We need 800 elbow housings a year for a robot arm. Datum: elbow axis, mid-width; x toward the forearm, y left, z up, mm.

- The upper arm's cheeks stand at y ±68. The elbow reducer's output (Ø45, eight M5 on Ø34) meets the housing at y 48, its Ø72 body outside that. A 58 by 7 ball bearing sits at y −59.5 to −66.5; wires enter through it.
- The forearm rolls about x at z 35. Its reducer (body Ø64, eight M3 on Ø54) seats at x 44, and its turning flange, Ø80, ends at x 76. A lip seal of Ø83 closes the gap round the flange.
- The roll motor, 38 square and 84 long, lies behind x 19 at z −33, on a plate with three M4 at x 21.
- Urethane stop pads at radius 56 to 71, y −55 to −68, limit travel to −110° and 146°. A blow may reach 15 kN.
- A moulded cover closes the rear; a lamp, M12, goes on top.
- The rear face also takes a cable bar (two M3, at y −10 and −22, z 76) and, on bare metal, an earth lug (M4, at y −41, z 40). A rating plate, 46 by 38, lies on top, and two M5 blanking screws sit on the left.
- Gauge pins for setting the encoders enter the hub's right face (Ø6, at x 0, z 45) and the top (Ø4, at x 66, y 0), each 3 mm deep.

Peak torque is 96 N m at the elbow and 34 N m in roll.

Two drives cross here, one along y and one along x, and wires pass both. A box round one large sand core gives that room, so it is gravity die cast in A356, milled from five sides and painted.

The roll motor under the roll axis sets the depth: the box runs from z −60 to 88, is 102 mm wide, and has walls of about 5 mm. It is open behind at x −60, so the motor comes out once the cover is off.

A Ø112 hub crosses the box. Its faces at y ±66.5 leave 1.5 mm to each cheek. A 7 mm web takes the elbow reducer's screws, and a 6 mm web the roll reducer's.

The stop dog is cast on the hub, so no screw takes the blow. It is 26 mm wide and stands 14.5 mm out from the box's side: 15 kN / 377 mm² = 40 MPa in shear, were the hub alone to hold it. It stands at 18°, the middle of the travel.

The part in CadQuery (millimetres):

```python
"""Elbow."""

from math import acos, atan2, cos, degrees, dist, radians, sin, tan
import cadquery as cq

ELBOW_OFFSET = 35
RANGE = {"J3": (-110, 146)}
MASTERING = {"J3": 90}  # the pose in which gauge pins set the encoders


def polar(radius, angle, centre=(0, 0)):
    return centre[0] + radius * cos(radians(angle)), centre[1] + radius * sin(radians(angle))


def bolt_circle(diameter, count, first=0):
    return [polar(diameter / 2, first + 360 * k / count) for k in range(count)]


def oblong(x0, x1, y0, y1, radius):
    return [(x0 + radius, y0 + radius, radius), (x1 - radius, y0 + radius, radius), (x1 - radius, y1 - radius, radius), (x0 + radius, y1 - radius, radius)]


WALL, DRAFT, STOCK, CAST_RADIUS = 5, 1.5, 1.5, 2
SLOPE = tan(radians(DRAFT))
PITCH = {3: 0.5, 4: 0.7, 5: 0.8}
CLEARANCE = {3: 3.4, 5: 5.5}
LEAD_IN = 0.5
RING_GRIP = 0.02
HOLLOW = {"J4": (80, 7, 64, 32, 50, 25, 19, 21.5)}
J4_BODY_HOLES = bolt_circle(54, 8, 22.5)
CUP = {"J3": (93, 72, 28, 45, 52)}
OUTPUT_HOLES = {"J3": bolt_circle(34, 8, 22.5)}
OUTPUT_SCREW = {"J3": 5}
BEARINGS = {"6809": (45, 58, 7, 50.5)}
J3_DOG_TIP = 71
J3_DOG_HALF = 13
J3_DOG_FACE = 65.5
GAUGE_RADIUS = 45
GAUGE_PIN = 6
SMALL_GAUGE_PIN = 4
GAUGE_DEPTH = 3
HUB_FACE, FORK_GAP, CHEEK_SEAT, CHEEK_RIM = 66.5, 68, 76, 84
HUB_INSIDE, HUB_BORE, HUB_POCKET = 57, 54, 98
ELBOW_FRONT, ELBOW_REAR, ELBOW_TOP, ELBOW_HALF, ELBOW_BOSS = 72, -60, 88, 51, 56
ELBOW_SECTION = [(0, -30, 30), (33, -41, 18), (ELBOW_HALF - 10, 60, 10), (22, 77, 10), (0, ELBOW_TOP - 20, 20), (-22, 77, 10), (10 - ELBOW_HALF, 60, 10), (-33, -41, 18)]
ELBOW_SIDE = [(ELBOW_REAR + 4, -62, 5), (18, -32, 30), (ELBOW_FRONT - 7, -4, 8), (ELBOW_FRONT - 4, 95, 5), (ELBOW_REAR + 4, 95, 5)]
ELBOW_COVER_HOLES = [(y, z) for z in (-40, 58) for y in (5 - ELBOW_HALF, ELBOW_HALF - 5)]
J3_OUTPUT, J3_WEB = CHEEK_SEAT - CUP["J3"][2], 7
J4_SEAT, J4_WEB, J4_WEB_BORE, J4_RECESS, J4_RECESS_DEPTH = 44, 6, 44, 83, 8
J4_PLATE_SEAT = 21
J4_PLATE_HOLES = [(0, -6), (26, -33), (-26, -33)]
ELBOW_BAR = (16, 76)
BAR_HOLES = [(0, 6), (0, -6)]
LAMP, LAMP_THREAD, LAMP_SEAT = (26, 0), 12, ELBOW_TOP - 1
RATING_PLATE = oblong(-42, 4, -19, 19, 3)
BLANKING_SCREWS, BLANKING_SEAT = [(44, 52), (60, 34)], ELBOW_HALF - 1
BOND_SCREW = 4
BONDS = {"elbow": [(41, 40)]}


def level(z):
    return cq.Plane((0, 0, z), (1, 0, 0), (0, 0, 1))


def side_view(y, angle=0):
    """The plane at y whose sketch axes are the link's x and z; its normal points to the right (-y)."""
    return cq.Plane((0, y, 0), (cos(radians(angle)), 0, sin(radians(angle))), (0, -1, 0))


def rear_view(x, z=0):
    """The plane at x as seen from behind; its normal points backward."""
    return cq.Plane((x, 0, z), (0, -1, 0), (-1, 0, 0))


def front_view(x, z=0):
    return cq.Plane((x, 0, z), (0, 1, 0), (1, 0, 0))


def profile(outline, plane, height=0, inset=0):
    """A closed wire of arcs (x, y, radius) and the lines tangent to them, at a height over the plane."""
    arcs = [(x, y, r - inset) for x, y, r in outline]
    normals = [degrees(atan2(b[1] - a[1], b[0] - a[0]) - acos((a[2] - b[2]) / dist(a[:2], b[:2]))) for a, b in zip(arcs, arcs[1:] + arcs[:1])]
    wire = cq.Workplane(plane).workplane(offset=height)
    for k, ((x, y, r), first, last) in enumerate(zip(arcs, normals[-1:] + normals, normals)):
        sweep = (last - first) % 360
        start, middle, end = [polar(r, first + part * sweep, (x, y)) for part in (0, 0.5, 1)]
        wire = wire.lineTo(*start) if k else wire.moveTo(*start)
        wire = wire.threePointArc(middle, end)
    return wire.close()


def tapered(outline, plane, rows):
    """A loft of one outline through rows (height over the plane, inset)."""
    wires = [profile(outline, plane, height, inset).val() for height, inset in rows]
    return cq.Workplane(obj=cq.Solid.makeLoft(wires, True))


def prism(outline, plane, start, end, inset=0):
    return profile(outline, plane, start, inset).extrude(end - start)


def turned(points, plane):
    """A solid of revolution about the plane's normal through points (diameter, height)."""
    solid = cq.Workplane("XZ").polyline([(d / 2, z) for d, z in points]).close().revolve(360, (0, 0, 0), (0, 1, 0))
    return cq.Workplane(obj=solid.val().moved(cq.Location(plane)))


def new_edges(body, *parts):
    """The edges of a body that none of its parts had: those where the parts meet."""
    old = cq.Compound.makeCompound([edge for part in parts for edge in part.edges().vals()])
    return body.edges().filter(lambda e: cq.Vertex.makeVertex(*e.positionAt(0.5).toTuple()).distance(old) > 1e-3)


def holes(plane, spots, diameter, start, end):
    return cq.Workplane(plane).workplane(offset=start).pushPoints(spots).circle(diameter / 2).extrude(end - start)


def seat(plane, diameter, start, end):
    """A bored seat about the plane's origin, with a lead-in at its start."""
    lead = LEAD_IN if end > start else -LEAD_IN
    return turned([(0, start), (diameter + 2 * LEAD_IN, start), (diameter, start + lead), (diameter, end), (0, end)], plane)


def tapped(plane, spots, size, start, end):
    """Blind tapped holes, drilled three pitches deeper than the thread."""
    drilled = end + 3 * PITCH[size] * (1 if end > start else -1)
    return holes(plane, spots, size, start, end).union(holes(plane, spots, size - PITCH[size], start, drilled))


ORIGIN = [(0, 0)]
HUB_GAUGE = {"J3": polar(GAUGE_RADIUS, MASTERING["J3"])}
J3_STOP_ANGLE = sum(RANGE["J3"]) / 2
ELBOW_BAR_HOLES = [(ELBOW_BAR[0] + y, ELBOW_BAR[1]) for _, y in BAR_HOLES]

middle = side_view(0)
rear = rear_view(ELBOW_REAR)
roll = front_view(0, ELBOW_OFFSET)


def elbow_skin():
    section = prism(ELBOW_SECTION, front_view(0), ELBOW_REAR - 10, ELBOW_FRONT + 10)
    half = ELBOW_HALF + 1
    side = tapered(ELBOW_SIDE, middle, [(0, -SLOPE * half), (half, 0)]).mirror("XZ", union=True)
    body = section.intersect(side)
    body = new_edges(body, section, side).filter(lambda e: e.Center().x > ELBOW_REAR + 20).fillet(3)

    boss = turned([(0, -FORK_GAP), (2 * ELBOW_BOSS, -FORK_GAP), (2 * ELBOW_BOSS + 4, 0), (2 * ELBOW_BOSS, FORK_GAP), (0, FORK_GAP)], middle)
    skin = new_edges(body.union(boss), body, boss).fillet(3)

    dog = oblong(ELBOW_BOSS - 6, J3_DOG_TIP, -J3_DOG_HALF, J3_DOG_HALF, CAST_RADIUS)
    return skin.union(tapered(dog, side_view(0, J3_STOP_ANGLE), [(ELBOW_HALF - 3, -0.2), (J3_DOG_FACE, 0.3)]))


def elbow_room():
    body, back = HOLLOW["J4"][2], J4_SEAT - J4_WEB - STOCK
    side = [(-100, -62, 6), *ELBOW_SIDE[1:3], (60, 100, 14), (-100, 100, 6)]
    room = (
        prism(ELBOW_SECTION, front_view(0), ELBOW_REAR - 20, ELBOW_FRONT - J4_RECESS_DEPTH - WALL, WALL)
        .intersect(prism(side, middle, -ELBOW_HALF, ELBOW_HALF, WALL - 0.5))
        .cut(holes(middle, ORIGIN, HUB_BORE + 4, J3_WEB + STOCK - J3_OUTPUT, -FORK_GAP))
        .union(holes(middle, ORIGIN, 2 * (ELBOW_BOSS - WALL), 0, HUB_INSIDE))
        .cut(holes(roll, ORIGIN, body + 12, back, ELBOW_FRONT))
        .cut(holes(rear_view(0), J4_PLATE_HOLES, 11, STOCK - J4_PLATE_SEAT, -ELBOW_FRONT))
        .cut(holes(rear, ELBOW_COVER_HOLES, 10, 3, -14))
    )
    for y, z in BONDS["elbow"]:
        room = room.cut(prism([(y, z, 5), (ELBOW_HALF, z, 5)], rear, 3, -14))
    return (
        room
        .cut(prism(oblong(ELBOW_BAR[0] - 11, ELBOW_BAR[0] + 11, ELBOW_BAR[1] - 5, ELBOW_TOP, 4), rear, 3, -12))
        .union(holes(middle, ORIGIN, HUB_BORE - 2 * STOCK, HUB_INSIDE - 1, CHEEK_RIM))
        .union(turned([(0, back - 1), (J4_WEB_BORE, back - 1), (J4_WEB_BORE, J4_SEAT + STOCK), (body - 2 * STOCK, J4_SEAT + STOCK), (body - 2 * STOCK, ELBOW_FRONT + 20), (0, ELBOW_FRONT + 20)], roll))
    )


def hub_pocket(output):
    """The cast pocket in which a reducer's body lies."""
    return turned([(0, -output - 2), (HUB_POCKET - 4, -output - 2), (HUB_POCKET, -output - 4), (HUB_POCKET + 2, -FORK_GAP - 1), (0, -FORK_GAP - 1)], middle)


def hub_seats(link, joint, output, web):
    """The link between the cheeks: output seat on the left, bearing seat and gauge hole on the right."""
    _, outside, width, _ = BEARINGS["6809"]
    return (
        link
        .cut(holes(middle, ORIGIN, 124, HUB_FACE, HUB_FACE + 3))
        .cut(holes(middle, ORIGIN, 124, -HUB_FACE, -HUB_FACE - 3))
        .cut(seat(middle, CUP[joint][3], -output - 2, -output))
        .cut(holes(middle, OUTPUT_HOLES[joint], CLEARANCE[OUTPUT_SCREW[joint]], -output, web - output))
        .cut(holes(middle, OUTPUT_HOLES[joint], 2 * OUTPUT_SCREW[joint] - 0.5, web - output, web + STOCK - output))
        .cut(holes(middle, ORIGIN, HUB_BORE, HUB_INSIDE - 1, HUB_FACE))
        .cut(seat(middle, outside - RING_GRIP, HUB_FACE, HUB_FACE - width))
        .cut(holes(middle, [HUB_GAUGE[joint]], GAUGE_PIN, HUB_FACE, HUB_FACE - GAUGE_DEPTH))
    )


elbow = (
    elbow_skin()
    .cut(elbow_room())
    .cut(hub_pocket(J3_OUTPUT))
    .cut(holes(front_view(ELBOW_FRONT), ORIGIN, 300, 0, 5))
    .cut(holes(rear, ORIGIN, 300, 0, 5))
)
elbow = hub_seats(elbow, "J3", J3_OUTPUT, J3_WEB)
elbow = elbow.cut(holes(level(ELBOW_TOP), [(ELBOW_FRONT - 6, 0)], SMALL_GAUGE_PIN, 1, -GAUGE_DEPTH))

# J4 seat and motor plate bosses
elbow = (
    elbow
    .cut(seat(roll, J4_RECESS, ELBOW_FRONT, ELBOW_FRONT - J4_RECESS_DEPTH))
    .cut(seat(roll, HOLLOW["J4"][2], ELBOW_FRONT - J4_RECESS_DEPTH, J4_SEAT))
    .cut(holes(roll, ORIGIN, HOLLOW["J4"][2] - 2, J4_SEAT - J4_WEB, J4_SEAT - J4_WEB - STOCK))
    .cut(holes(roll, J4_BODY_HOLES, CLEARANCE[3], J4_SEAT, J4_SEAT - J4_WEB - STOCK))
    .cut(holes(rear_view(J4_PLATE_SEAT), J4_PLATE_HOLES, 14, 0, STOCK))
    .cut(tapped(rear_view(J4_PLATE_SEAT), J4_PLATE_HOLES, 4, 0, -9))
)

# cover, cable bar, earth lug, lamp, rating plate and blanking screws
elbow = (
    elbow
    .cut(tapped(rear, ELBOW_COVER_HOLES + ELBOW_BAR_HOLES, 3, 0, -7.5))
    .cut(tapped(rear, BONDS["elbow"], BOND_SCREW, 0, -8))
    .cut(holes(level(LAMP_SEAT), [LAMP], 20, 0, 2))
    .cut(holes(level(LAMP_SEAT), [LAMP], LAMP_THREAD, 0, -6))
    .cut(prism(RATING_PLATE, level(LAMP_SEAT), 0, 2, -1))
    .cut(holes(side_view(BLANKING_SEAT), BLANKING_SCREWS, 11, 0, -2))
    .cut(tapped(side_view(BLANKING_SEAT), BLANKING_SCREWS, 5, 0, 7))
)

result = elbow
```
